- Job: keep rain and track spray out of a control box under a carrier's deck.
- Datum: the middle of the box, at the top of its walls; x across, y rearward.
- Walls: 2 mm sheet, 442 (x) x 282 (y) mm outside. A gasket 2 mm thick when pressed lies on them and reaches 3 mm beyond.
- The tracks run along both x sides and throw water.
- Two deck posts rise through the lid at x ±202, y 27; each is 20 (x) x 40 (y) mm. The lugs beside them reach inward to x -181 and 184. A walled well shuts both off from the box; its outside starts at x 172 and is 58 mm wide along y.
- Two angles, 260 mm long, hang from the lid inside the front and rear walls and take its screws.
- The deck frame passes 5 mm above the walls.
- 300 a year.

Only 5 mm lies between walls and deck frame, and the gasket takes 2. A flat lid of 2 mm sheet leaves 1 mm, so nothing may stand up from it. DC01 folds easily, and the lid carries no load but its gasket.

Spray comes from the tracks, so the two x sides fold down into drip lips, 14 mm high over all. They reach 10 mm below the wall tops. The lid is 456 mm wide, which puts each lip 2 mm outside the gasket. Front and rear stay flat, and the length of 288 mm covers the gasket exactly.

Two windows of 39 x 48 mm let the posts and lugs through with at least 4 mm all round. Their edges lie inside the wells, so the gasket can seal on the well walls. The angles are spot-welded on, which leaves the top smooth.

CAD program (CadQuery, mm):

```python
"""Box lid, turned over about x: z = 0 is its top face, 4 mm above the box walls, and y runs forward.

POSTS_Y, BOX_FRONT and BOX_REAR count rearward from the carrier's middle.
"""

import cadquery as cq

RIGHT, LEFT = 1, -1  # +x and -x
SIDES = {RIGHT: "right", LEFT: "left"}
SHEET = 2  # box and lid; an inside bend radius that has no name is one thickness
POSTS_Y = (-262, 275)
BOX_W, BOX_FRONT, BOX_REAR = 442, -430, -148
LID_GASKET_W = 8
BOX_L = BOX_REAR - BOX_FRONT
BOX_Y = (BOX_FRONT + BOX_REAR) / 2
WELL_X, WELL_W = 172, 58  # the wall round each front post, outside
LID_LIP = 14

GASKET_OVER = (LID_GASKET_W - SHEET) / 2  # to each side of a wall
LID_W, LID_L = BOX_W + 2 * (GASKET_OVER + 2 * SHEET), BOX_L + 2 * GASKET_OVER
WELL_MOUTH = (BOX_W / 2 - WELL_X - LID_GASKET_W - SHEET, WELL_W - LID_GASKET_W - SHEET)
WELLS_AT = [(side * (BOX_W / 2 + WELL_X) / 2, BOX_Y - POSTS_Y[0]) for side in SIDES]  # on the upturned lid


def make_box_lid():  # lies upside down here; it overhangs every wall, with a drip lip toward each track
    inside = (
        cq.Workplane("XY", origin=(0, 0, SHEET))
        .box(LID_W - 2 * SHEET, LID_L, LID_LIP - SHEET, centered=(True, True, False))
        .edges("|Y and <Z")
        .fillet(SHEET)
    )
    wells = (
        cq.Workplane("XY")
        .pushPoints(WELLS_AT)
        .rect(*WELL_MOUTH)
        .extrude(SHEET)
        .edges("|Z")
        .fillet(SHEET)
    )
    return (
        cq.Workplane("XY")
        .box(LID_W, LID_L, LID_LIP, centered=(True, True, False))
        .edges("|Y and <Z")
        .fillet(2 * SHEET)
        .cut(inside)
        .cut(wells)
    )


result = make_box_lid()
```
